The recording computer on our pipe crawler has no fan and makes 15 W, in air up to 30 °C. Design the case that holds it, keeps drips out and gets rid of the heat. Datum: the middle of the underside, Y left.

Computer: flat heat spreader 100 x 72 mm below, 24 mm tall in all, M3 screws at ±44, ±15 from its middle. Its jacks face right and want 50 mm in front for plugs. A 2 mm gap pad (6 W/mK) works best squeezed to 1.5 mm.

Above: a frame and top, 124 x 144 mm with 7 mm corners, on a gasket, with M3 screws at (±53, ±63). Below: a plastic lid with M3 inserts at (±36, ±30), screwed from inside.

Leads: sealed sockets with 6 mm of thread, one M12 in the right wall, three M12 and one M16 in the left. They need room for fingers. Add four spare openings for 14 x 9 mm grommets on the right. Height up to 55 mm. 50 a year.

The case itself is the heat sink, so it is milled from one 6061 block and anodised black. With its frame and top it has about 0.05 m² of surface, which sheds some 0.6 W/K: about 25 K over the air.

A 56 x 50 mm boss rises to 9.5 mm and four posts to 11 mm. Milled in one set-up, they fix the pad's gap at 1.5 mm, and the pad then costs only 1.3 K. The computer sits 22 mm left of the middle, which leaves 52 mm for its plugs.

The left and right walls are 6 mm, the sockets' thread length; the others and the floor are 3 mm. Sockets stand 26 mm apart, 35 mm up. The pocket's corners have a 24 mm radius, which leaves solid metal there for the top's M3 threads.

The posts' threads are blind. The four floor screws do pass through, so each has an O-ring groove round it in the underside. The case is 49 mm high.

The part in CadQuery (millimetres):

```python
"""Computer case. It is the computer's heat sink: with rim and top it sheds 0.6 W/K in still air, and the computer's 15 W warm it by 25 K."""

import cadquery as cq

PITCH = {2: 0.4, 2.5: 0.45, 3: 0.5, 4: 0.7, 5: 0.8, 6: 1, 8: 1.25, 10: 1.5}  # ISO 261
CLEARANCE = {2: 2.4, 2.5: 2.9, 3: 3.4, 4: 4.5, 5: 5.5, 6: 6.6, 8: 9}  # ISO 273
LARGE_JOINT = (16, 19, 12, 1, 30)
LEAD_JOINT = (12, 15, 8, 1, 22)
JOINT_THREAD = 6
CORD = (2, 2.5, 1.5)
BOTH = (1, -1)


def four(u, v):
    return [(a * u, b * v) for a in BOTH for b in BOTH]


WALL = 3
CASE = (124, 144, 49)
CASE_CORNER = 7
CASE_SCREWS, FLOOR_SCREWS, FLOOR_RING = four(53, 63), four(36, 30), 9  # an O-ring lies round each screw under the floor
CASE_ROOM = (CASE[0] - 2 * WALL, CASE[1] - 2 * JOINT_THREAD, 24)
COMPUTER_Y = 22
COMPUTER_Z = 11
COMPUTER_SCREWS = four(44, 15)
COMPUTER_POST_D = 8
CASE_BOSS = (56, 50, 3)
CASE_GAP = 1.5
PORTS = [k * 20 for k in range(-1, 3)]
PORT_Z = 42
PORT_WINDOW = (14, 9, 2.5)
SOCKET_PITCH, SOCKET_Z = 26, 35
CASE_LEADS = {name: (side, k * SOCKET_PITCH, joint) for name, side, k, joint in (
    ("front bar", -1, -1.5, LEAD_JOINT), ("rear bar", 1, -1.5, LEAD_JOINT), ("Ethernet", 1, -0.5, LARGE_JOINT), ("trigger", 1, 0.5, LEAD_JOINT), ("supply", 1, 1.5, LEAD_JOINT))}


def tapped(m, grip):
    """A blind thread for a screw that enters by grip."""
    pitch = PITCH[m]
    thread, drill = round(grip + 1.6 * pitch, 1), round(grip + 3.6 * pitch, 1)
    core = round(m - pitch, 2)
    return (
        cq.Workplane("XZ")
        .polyline([(0, 0), (m / 2, 0), (m / 2, -thread), (core / 2, -thread), (core / 2, -drill), (0, -drill - 0.3 * core)])
        .close()
        .revolve(360, (0, 0, 0), (0, 1, 0))
    )


def block(length, width, radius, height):
    """A block with rounded upright edges, standing on z = 0."""
    return cq.Workplane("XY").box(length, width, height, centered=(True, True, False)).edges("|Z").fillet(radius)


body = block(*CASE[:2], CASE_CORNER, CASE[2])
body = body.cut(block(*CASE_ROOM, CASE[2] - WALL).translate((0, 0, WALL)))

# Boss and posts for the computer
body = body.union(block(*CASE_BOSS, COMPUTER_Z - CASE_GAP).translate((0, COMPUTER_Y, 0)))
posts = (
    cq.Workplane("XY", origin=(0, COMPUTER_Y, 0))
    .pushPoints(COMPUTER_SCREWS)
    .circle(COMPUTER_POST_D / 2)
    .extrude(COMPUTER_Z)
)
body = body.union(posts)

# Threads in the posts and the rim
for x, y in COMPUTER_SCREWS:
    body = body.cut(tapped(3, 6.5).translate((x, COMPUTER_Y + y, COMPUTER_Z)))
for x, y in CASE_SCREWS:
    body = body.cut(tapped(3, 5.5).translate((x, y, CASE[2])))

# Floor screws and their O-ring grooves
body = body.cut(cq.Workplane("XY").pushPoints(FLOOR_SCREWS).circle(CLEARANCE[3] / 2).extrude(WALL))
body = body.cut(
    cq.Workplane("XY")
    .pushPoints(FLOOR_SCREWS)
    .circle((FLOOR_RING + CORD[1]) / 2)
    .circle((FLOOR_RING - CORD[1]) / 2)
    .extrude(CORD[2])
)

# Port windows in the front wall
window = (
    cq.Workplane("XY")
    .box(PORT_WINDOW[0], 2 * JOINT_THREAD, PORT_WINDOW[1])
    .edges("|Y")
    .fillet(PORT_WINDOW[2])
)
for x in PORTS:
    body = body.cut(window.translate((x, -CASE[1] / 2 + JOINT_THREAD, PORT_Z)))

# Sockets for the leads
for side, x, joint in CASE_LEADS.values():
    socket = (
        cq.Workplane("XZ", origin=(x, side * CASE[1] / 2, SOCKET_Z))
        .circle(joint[0] / 2)
        .extrude(side * 2 * JOINT_THREAD)
    )
    body = body.cut(socket)

result = body
```
